This crank turns the elbow of a prosthetic arm by pulling and pushing a steel link at a 22 mm radius. Take the gear case's outer face as zero. Inward lie a bush of 12 mm bore from 0 to 4 mm, a hardened gear with a 10 mm hexagonal bore from 4.1 to 24 mm, a bush of 8 mm bore from 25.5 to 29.5 mm, and a sensor rotor 2.1 mm thick with a 4 mm D bore, 3.5 mm over its flat. Outward, the link is 3.42 mm thick, centred at 5.8 mm, with an 8 mm eye that opens to 8.6 mm at its inward face; a steel stay holds a bush of 10 mm bore from 8.9 to 12.9 mm on the shaft's axis, and the housing leaves 16 mm. With the elbow locked it carries 65 N m, and up to 7.7 kN from the link. Yearly need: 150.

The link's force would work any joint between shaft, web and pin loose, so all are one piece of 42CrMo4: turned, milled round the pin and web, hardened and ground on its journals.

The web is 3.75 mm thick and ends 0.14 mm short of the link, which keeps the pin's lever at 1.85 mm. At 7.7 kN the 7.92 mm pin then sees 7,700 × 1.85 / 48.8 = 292 MPa in bending. A 9.96 mm journal runs on past the web into the stay, so the shaft is held on both sides of the link.

The web is worked harder than the pin. At either end of the elbow's travel the link pulls at 22.5° to it, so 7.1 kN runs along it, 3.73 mm off its middle. Beside the pin, where the web is 16.5 mm wide, that makes 7,100 × 3.73 / 38.7 = 684 MPa in bending and 115 MPa in tension; with the twist from the side pull it comes to about 850 MPa. Plain quenched and tempered 42CrMo4 yields at 900 MPa at best, which is too near. The crank is therefore hardened and tempered to 40 to 44 HRC, where it yields at about 1,100 MPa, 1.3 times that stress.

If the corners at the feet of pin and shaft were sharp, hardening and load would start cracks there. They have a radius: 0.3 mm on the link's side of the web, which the opened mouth of the link's eye clears, and 0.2 mm on the gear case's side, where the bush begins 0.2 mm from the web.

The pin's end stands 9.4 mm out, past the start of the stay's bush, so a grinding wheel can't finish the journal up to its shoulder. Before hardening, the journal is therefore turned down to 9.6 mm diameter from the shoulder, 8.8 mm out, to 9.8 mm out, with a radius of 0.2 mm at the shoulder. The bush then bears over 3.1 mm: 4,500 / (9.96 × 3.1) = 146 MPa, where a PTFE-lined steel bush takes about 250 MPa at rest.

The gear sits on a hexagon 9.92 mm across flats. The 0.08 mm of play allows for both pieces being hardened after cutting. Taken as a round bar of that size, it carries 65 N m at 340 MPa.

Pin and journal each have a groove for an E-clip. The far end steps down to 7.96 mm for the second bush, then to a 3.96 mm stub with a flat for the sensor.

CAD program (OpenSCAD, mm):

```openscad
// Crank, of 42CrMo4 hardened and tempered to 40 to 44 HRC. z points inward along the shaft; the gear case's outer face, the brief's zero, is at z = -14.

$fn = 96;
eps = 0.01;

RUN = 0.04;
HEX_PLAY = 0.08;  // across the flats of a milled hexagon in its broached hub
CLIPS = [[6, 0.7], [7, 0.9]];  // DIN 6799: groove, thickness

CHEEK_Y = 19.8;
CASE_IN = -10;
LID_IN = 11.5;
LID_OUT = 15.5;
OUTPUT_SPAN = [CASE_IN + 0.1, 10];
OUTPUT_BUSHES = [[12, 14, 4], [8, 10, 4]];
CRANK_R = 22;
CRANK_THICK = 3.75;
CRANK_FACE = -14.2;
CRANK_ENDS = [11, 7.5];
CRANK_HEX = 10;
JOINT_PIN = 8;
PIN_CLIP = 6;
PIN_HEAD = -23.4;
JOURNAL_CLIP = 7;
JOURNAL_HEAD = -29.35;
JOURNAL_RELIEF = [9.6, PIN_HEAD - 0.4];  // diameter, outer end: the grinding wheel must stay clear of the pin's end
LINK_THICK = 3.42;
STAY_Y = 23.85;
STAY_THICK = 3.04;
STAY_BUSH = [10, 12, 4];
STAY_IN = STAY_Y + STAY_THICK - STAY_BUSH[2];
SENSOR = [11, 12, 2.2];
SENSOR_SHAFT = [4, 3.5];
SENSOR_FLAT = 1.5;
PIN_GROOVE = -CHEEK_Y - LINK_THICK / 2 - lookup(PIN_CLIP, CLIPS) - 0.2;
JOURNAL_GROOVE = -STAY_Y - STAY_THICK - lookup(JOURNAL_CLIP, CLIPS) - 0.15;
CRANK_PIN_D = JOINT_PIN - 2 * RUN;  // with room for what the quench does to it
EDGE = 0.2;
link_side = CRANK_FACE - CRANK_THICK;

// Corners [diameter, z] of a turned outline from z through steps [diameter, up to z], with its edges broken.
function stepped(z, steps, edge = EDGE) = [
    for (k = [0 : len(steps) - 1])
        let (
            d = steps[k][0],
            start = k > 0 ? steps[k - 1][1] : z,
            end = steps[k][1],
            long = end - start > 0.7,
            low = !long ? 0 : k > 0 ? min(edge, (d - steps[k - 1][0]) / 2 - 0.25) : edge,
            high = !long ? 0 : k < len(steps) - 1 ? min(edge, (d - steps[k + 1][0]) / 2 - 0.25) : edge
        )
        each concat(
            low > 0.09 ? [[d - 2 * low, start], [d, start + low]] : [[d, start]],
            high > 0.09 ? [[d, end - high], [d - 2 * high, end]] : [[d, end]]
        )
];

// The step of a turned outline that takes an E-clip, from z on.
function clip_groove(d, z) = [d, z + lookup(d, CLIPS) + 0.05];

CRANK_SHAFT = stepped(JOURNAL_HEAD, [
    [JOURNAL_CLIP + 1.2, JOURNAL_GROOVE],
    clip_groove(JOURNAL_CLIP, JOURNAL_GROOVE),
    [STAY_BUSH[0] - RUN, JOURNAL_RELIEF[1]],
    [JOURNAL_RELIEF[0], 0.1 - STAY_IN],
    [12, CRANK_FACE - 1],
    [OUTPUT_BUSHES[0][0] - RUN, OUTPUT_SPAN[1]],
    [9.5, LID_IN - 0.1],
    [OUTPUT_BUSHES[1][0] - RUN, LID_OUT - 0.1]
]);

// The sensor's end, rooted 1 mm deep in the shaft.
SENSOR_END = stepped(LID_OUT - 1.1, [[SENSOR_SHAFT[0] - RUN, LID_OUT + SENSOR[2]]]);

CRANK_PIN = stepped(PIN_HEAD, [
    [CRANK_PIN_D, PIN_GROOVE],
    clip_groove(PIN_CLIP, PIN_GROOVE),
    [CRANK_PIN_D, CRANK_FACE - 1]
], edge = 0);

module half_section(outside) {
    polygon(concat(
        [[0, outside[0][1]]],
        [for (p = outside) [p[0] / 2, p[1]]],
        [[0, outside[len(outside) - 1][1]]]
    ));
}

// Rounds the inside corner of a half section where diameter d meets a shoulder at z; way is the side of the shoulder that is open.
module foot(d, z, radius, way) {
    translate([d / 2, z])
        difference() {
            square(2 * radius, center = true);
            translate([radius, way * radius]) circle(radius);
        }
}

// Two circles and the straight web between them.
module crank_outline() {
    hull() {
        circle(CRANK_ENDS[0]);
        translate([CRANK_R, 0]) circle(CRANK_ENDS[1]);
    }
}

// The web, its tip's edges broken by turning about the shaft.
module crank_web() {
    tip = CRANK_R + CRANK_ENDS[1] - EDGE;
    half = CRANK_THICK / 2;
    intersection() {
        translate([0, 0, link_side - 1])
            linear_extrude(CRANK_THICK + 2) crank_outline();
        translate([0, 0, link_side + half])
            rotate_extrude($fn = 360)
                polygon([[0, -half], [tip, -half], [tip + half, 0], [tip, half], [0, half]]);
    }
}

// What is cut from round stock to leave a hexagon.
module hexagon_cut(flats, stock) {
    difference() {
        circle(stock / 2 + 1);
        circle(flats / 2 / cos(30), $fn = 6);
    }
}

module shaft() {
    difference() {
        // sharp inside corners would crack in hardening
        rotate_extrude() {
            half_section(CRANK_SHAFT);
            foot(12, link_side, 0.3, -1);
            foot(OUTPUT_BUSHES[0][0] - RUN, CRANK_FACE, 0.2, 1);
            foot(JOURNAL_RELIEF[0], 0.1 - STAY_IN, 0.2, -1);
        }
        translate([0, 0, OUTPUT_SPAN[0]])
            linear_extrude(OUTPUT_SPAN[1] - OUTPUT_SPAN[0] + eps)
                hexagon_cut(CRANK_HEX - HEX_PLAY, OUTPUT_BUSHES[0][0]);
    }
}

module sensor_end() {
    difference() {
        rotate_extrude() half_section(SENSOR_END);
        translate([-3, SENSOR_FLAT, LID_OUT - 2]) cube([6, 3 - SENSOR_FLAT, 22 - LID_OUT]);
    }
}

module pin() {
    translate([CRANK_R, 0, 0])
        rotate_extrude() {
            half_section(CRANK_PIN);
            foot(CRANK_PIN_D, link_side, 0.3, -1);
        }
}

union() {
    shaft();
    sensor_end();
    crank_web();
    pin();
}
```
